A servo's gearbox needs a floor, 20,000 a year, that drops into a 38.38 × 18.38 mm metal recess and locates motor, sensor and shafts; six cover tenons, 2 mm wide, key 1.5 mm into its long edges, −4.3, 4.3 and 23.5 mm from the output axis. From its resting plane and that axis, 10 mm off the recess's middle, the output's lower bearing (13 mm outside, 5 mm wide, 474 N) has its top at 2.0 mm with the sensor hung below, and a 15.1 mm wheel turns at 2.3 to 3.1 mm, 10.3 mm away, over a 6 mm bush. The motor hangs below at 18.9 mm, with a 6 mm nose and a 3.2 mm pinion up to 3.4 mm, and at 18.35 mm a gear shaft's journal must be held from 5.5 to 8.1 mm, inside a turning bell of 8 mm bore above 3.5 mm. Four 1.8 mm case screws pass the corners, on 35 × 15 mm about the recess's middle. Two M1.6 screws, 12 mm apart across the recess, hold the motor, and two 1.6 mm screws hold the sensor, 8.4 mm from the output axis and 45° to either side of the line to the motor.

So many seats on one plate suit a moulding, and PA6-GF30 is stiff enough: the bearing presses on its seat with 474 / (13 × 5) = 7.3 MPa. The plate is 3 mm thick, with a 16 mm boss going 4 mm below it for the bearing and the sensor's screws.

The hard place is the journal above the motor pinion, as the two axes are only 0.55 mm apart. I raise a tower there, 7.4 mm across at its foot, which leaves 0.3 mm inside the bell. It arches over the pinion with 0.4 mm to spare, and is open toward the wheel. The core for the arch goes in through the motor's 6 mm pilot, so no slide is needed.

The wheel cannot drop straight in under the arch. Its nest is therefore an oval, 2.3 mm longer than wide: the wheel goes in beside the tower and slides into mesh. Six notches in the edges take the cover's tenons.

CAD program (FreeCAD, mm):

```python
"""Gear deck. Its origin is the recess's middle, on the resting plane; the output axis is at x = -10.

Heights named Z_ are measured from the servo's underside, 19 mm below the resting plane.
"""

import FreeCAD as App
import Part
from FreeCAD import Vector
from math import acos, cos, degrees, radians, sin, tan

LENGTH = 40
WIDTH = 20
DRAFT = 1
EDGE, LEAD_IN, PRESS = 0.1, 0.3, 0.02
OUTPUT_X = -10
SPIGOT_L = 38.3
SPIGOT_W = 18.3
ROOM_W = 16
TENON_X, TENON_L, TENON_H = (-14.3, -5.7, 13.5), 2, 1.5  # the top cover's tenons fit the deck without play
SCREW_X, SCREW_Y = 35, 15
SCREW_CLEAR = 2.2
CENTRE_X = OUTPUT_X + 10.3
OUTER_X, MOTOR_X = CENTRE_X + 8.05, CENTRE_X + 8.6
WHEEL_1_T = 0.8
WHEEL_2_T = 1
WHEEL_3_T = 2.4
OUTPUT_T = 4.8
GEAR_GAP = 0.4
END_PLAY = 0.05
BELL_WEB = 1.5
STUB_2 = (3.25, BELL_WEB + EDGE)
DECK_BUSH = dict(seat_d=6, length=1.9)
OUTER_BUSH = dict(seat_d=3, length=2.5)
BUSH_FLANGE_T = 0.25
LOWER_BEARING = dict(outside=13, width=5, outer_ring_bore=10.4)
BEARING_PRESS, BEARING_RELIEF = 0.04, 0.15  # the outer rings are pressed in, up to shoulders that clear the inner rings
Z_DECK, DECK_T, NEST_DEPTH, NEST_D, NEST_SLIDE = 19, 3, 1, 15.7, 2.3  # the first gear drops into its nest, then slides under the tower
Z_NEST = Z_DECK + DECK_T - NEST_DEPTH
Z_GEAR_1 = Z_NEST + BUSH_FLANGE_T + END_PLAY
Z_GEAR_2 = Z_GEAR_1 + WHEEL_1_T + GEAR_GAP
Z_OUTPUT = Z_GEAR_2 + WHEEL_2_T + GEAR_GAP
Z_GEAR_TOP = Z_OUTPUT + OUTPUT_T + GEAR_GAP + WHEEL_3_T
PINION_2_FACE = WHEEL_3_T + GEAR_GAP
Z_PINION_2 = Z_GEAR_TOP - PINION_2_FACE - STUB_2[1]
Z_TOWER, Z_TOWER_STEP, Z_ARCH = Z_PINION_2 - 2 * END_PLAY - BUSH_FLANGE_T, 25.3, 22.8
TOWER_D, TOWER_TOP_D, TOWER_ROOM_L, TOWER_ROOM_W = 7.4, 4.7, 5, 4.8
Z_LOWER_BEARING, LOWER_BOSS_D = Z_NEST - LOWER_BEARING["width"], 16
Z_POT = Z_LOWER_BEARING - 1  # underside of the bearing's boss
MOTOR_NOSE_D = 6
MOTOR_NOSE_L = 1.2
MOTOR_SCREW_PITCH = 12
MOTOR_SCREW_WELL_D = 3.5
MOTOR_SCREW_WELL_DEPTH = 1.5
SMALL_SCREW_CLEAR = 1.8
POT_SCREW_L = 5
POT_SCREW_PILOT = 1.35
POT_EAR_D = 3.6
POT_EAR_R = 8.4
POT_EAR_ANGLE = 45
POT_NOSE_D = 6


def polar(radius, angle):
    return radius * cos(radians(angle)), radius * sin(radians(angle))


def tenon_notches(z, over):
    """The notches for the top cover's six tenons, from ROOM_W / 2 to this far beyond the deck's long edges."""
    thickness = (SPIGOT_W - ROOM_W) / 2 + over
    height = TENON_H + EDGE
    return [
        Part.makeBox(TENON_L, thickness, height, Vector(x - TENON_L / 2, y, z - height))
        for x in TENON_X
        for y in (-ROOM_W / 2 - thickness, ROOM_W / 2)
    ]


def screw_notches():
    """What the four case screws take from the corners of the deck."""
    length = LENGTH - SCREW_X + SCREW_CLEAR
    width = WIDTH - SCREW_Y + SCREW_CLEAR
    notch = Part.makeBox(length, width, DECK_T, Vector(-length / 2, -width / 2, 0))
    notch = notch.makeFillet(SCREW_CLEAR / 2, [e for e in notch.Edges if e.BoundBox.ZLength > DECK_T / 2])
    return [notch.translated(Vector(x, y, 0)) for x in (-LENGTH / 2, LENGTH / 2) for y in (-WIDTH / 2, WIDTH / 2)]


POT_EARS = [polar(POT_EAR_R, side * POT_EAR_ANGLE) for side in (-1, 1)]


def boss_outline(z, inset):
    """The lower bearing's boss with the potentiometer's two ears."""
    boss, ear = LOWER_BOSS_D / 2 - inset, POT_EAR_D / 2 - inset
    half = degrees(acos((POT_EAR_R**2 + boss**2 - ear**2) / (2 * POT_EAR_R * boss)))
    near, far = POT_EAR_ANGLE - half, POT_EAR_ANGLE + half
    tip = POT_EAR_R + ear
    points = []
    for radius, angle in (
        (boss, -near), (boss, 0), (boss, near),
        (tip, POT_EAR_ANGLE), (boss, far),
        (boss, 180), (boss, -far),
        (tip, -POT_EAR_ANGLE), (boss, -near),
    ):
        x, y = polar(radius, angle)
        points.append(Vector(OUTPUT_X + x, y, z))
    return Part.Wire([Part.Arc(*points[i:i + 3]).toShape() for i in (0, 2, 4, 6)])


def seat(diameter, depth, lead_in):
    """The room of a round seat with a chamfered mouth, from z = 0 up."""
    mouth = Part.makeCone(diameter / 2 + lead_in, diameter / 2, lead_in)
    return mouth.fuse(Part.makeCylinder(diameter / 2, depth - lead_in, Vector(0, 0, lead_in))).removeSplitter()


def bush_seat(size):
    return seat(size["seat_d"], size["length"] + 2 * EDGE, 2 * EDGE)


def bearing_seat(size):
    room = seat(size["outside"] - BEARING_PRESS, size["width"], LEAD_IN)
    return room.fuse(Part.makeCylinder(size["outer_ring_bore"] / 2, size["width"] + BEARING_RELIEF)).removeSplitter()


def tapered_slot(x1, x2, radius, z, height, taper):
    """A slot along x between two centres, from z up; a positive taper narrows it."""
    top = radius - height * tan(radians(taper))
    profile = Part.makePolygon([
        Vector(x1, -radius, z),
        Vector(x1, radius, z),
        Vector(x1, top, z + height),
        Vector(x1, -top, z + height),
        Vector(x1, -radius, z),
    ])
    middle = Part.Face(profile).extrude(Vector(x2 - x1, 0, 0))
    ends = [
        Part.makeCone(radius, top, height, Vector(x, 0, z), Vector(0, 0, 1), 180).rotated(Vector(x, 0, 0), Vector(0, 0, 1), angle)
        for x, angle in ((x1, 90), (x2, -90))
    ]
    return middle.multiFuse(ends).removeSplitter()


def tower_room():
    """Room for the motor pinion and the first wheel's rim under the tower; its core goes in through the motor's pilot."""
    return tapered_slot(OUTER_X, OUTER_X + TOWER_ROOM_L - TOWER_ROOM_W, TOWER_ROOM_W / 2, 0, Z_ARCH - Z_DECK, DRAFT / 2)


under, nest, arch, step, tower = (z - Z_DECK for z in (Z_POT, Z_NEST, Z_ARCH, Z_TOWER_STEP, Z_TOWER))
pot_screws = [Vector(OUTPUT_X + x, y, under) for x, y in POT_EARS]

deck = Part.makeBox(SPIGOT_L, SPIGOT_W, DECK_T, Vector(-SPIGOT_L / 2, -SPIGOT_W / 2, 0))
deck = deck.cut(screw_notches()).removeSplitter()
deck = deck.makeChamfer(2 * EDGE, [e for e in deck.Edges if e.CenterOfMass.z < 0.01])
deck = deck.cut(tenon_notches(DECK_T, EDGE))

# Boss for the lower bearing; the potentiometer is screwed under it
inset = -under * tan(radians(DRAFT / 2))
boss = Part.makeLoft([boss_outline(under, inset), boss_outline(0, 0)], True, True)
deck = deck.fuse(boss).removeSplitter()

# Tower for the second gear; it is open toward the first wheel's nest and arches over the motor pinion
deck = deck.fuse(Part.makeCone(TOWER_D / 2, TOWER_D / 2 - EDGE, step - DECK_T, Vector(OUTER_X, 0, DECK_T))).removeSplitter()
deck = deck.cut(tapered_slot(CENTRE_X - NEST_SLIDE, CENTRE_X, NEST_D / 2, nest, step - nest, -DRAFT / 2))
deck = deck.fuse(Part.makeCone(TOWER_TOP_D / 2, TOWER_TOP_D / 2 - EDGE / 2, tower - arch, Vector(OUTER_X, 0, arch))).removeSplitter()
deck = deck.cut(tower_room()).removeSplitter()

# Seats for the bearing and the two bushes
deck = deck.cut(Part.makeCone(
    LOWER_BEARING["outside"] / 2 + LEAD_IN + EDGE,
    LOWER_BEARING["outside"] / 2 + 2 * LEAD_IN,
    NEST_DEPTH,
    Vector(OUTPUT_X, 0, nest),
))
for x, z, room in (
    (OUTPUT_X, nest, bearing_seat(LOWER_BEARING)),
    (CENTRE_X, nest, bush_seat(DECK_BUSH)),
    (OUTER_X, tower, bush_seat(OUTER_BUSH)),
):
    deck = deck.cut(room.rotated(Vector(0, 0, 0), Vector(1, 0, 0), 180).translated(Vector(x, 0, z)))

# Pilots and screw holes for the motor and the potentiometer
deck = deck.cut(seat(MOTOR_NOSE_D + PRESS, MOTOR_NOSE_L + EDGE, LEAD_IN).translated(Vector(MOTOR_X, 0, 0)))
for side in (-1, 1):
    y = side * MOTOR_SCREW_PITCH / 2
    deck = deck.cut(Part.makeCylinder(SMALL_SCREW_CLEAR / 2, DECK_T, Vector(MOTOR_X, y, 0)))
    deck = deck.cut(Part.makeCylinder(MOTOR_SCREW_WELL_D / 2, MOTOR_SCREW_WELL_DEPTH, Vector(MOTOR_X, y, DECK_T - MOTOR_SCREW_WELL_DEPTH)))
deck = deck.cut(seat(POT_NOSE_D + 2 * PRESS, Z_LOWER_BEARING - Z_POT, LEAD_IN).translated(Vector(OUTPUT_X, 0, under)))
for place in pot_screws:
    deck = deck.cut(seat(POT_SCREW_PILOT, POT_SCREW_L, 2 * EDGE).translated(place))

result = deck.removeSplitter()
Part.show(result)
```
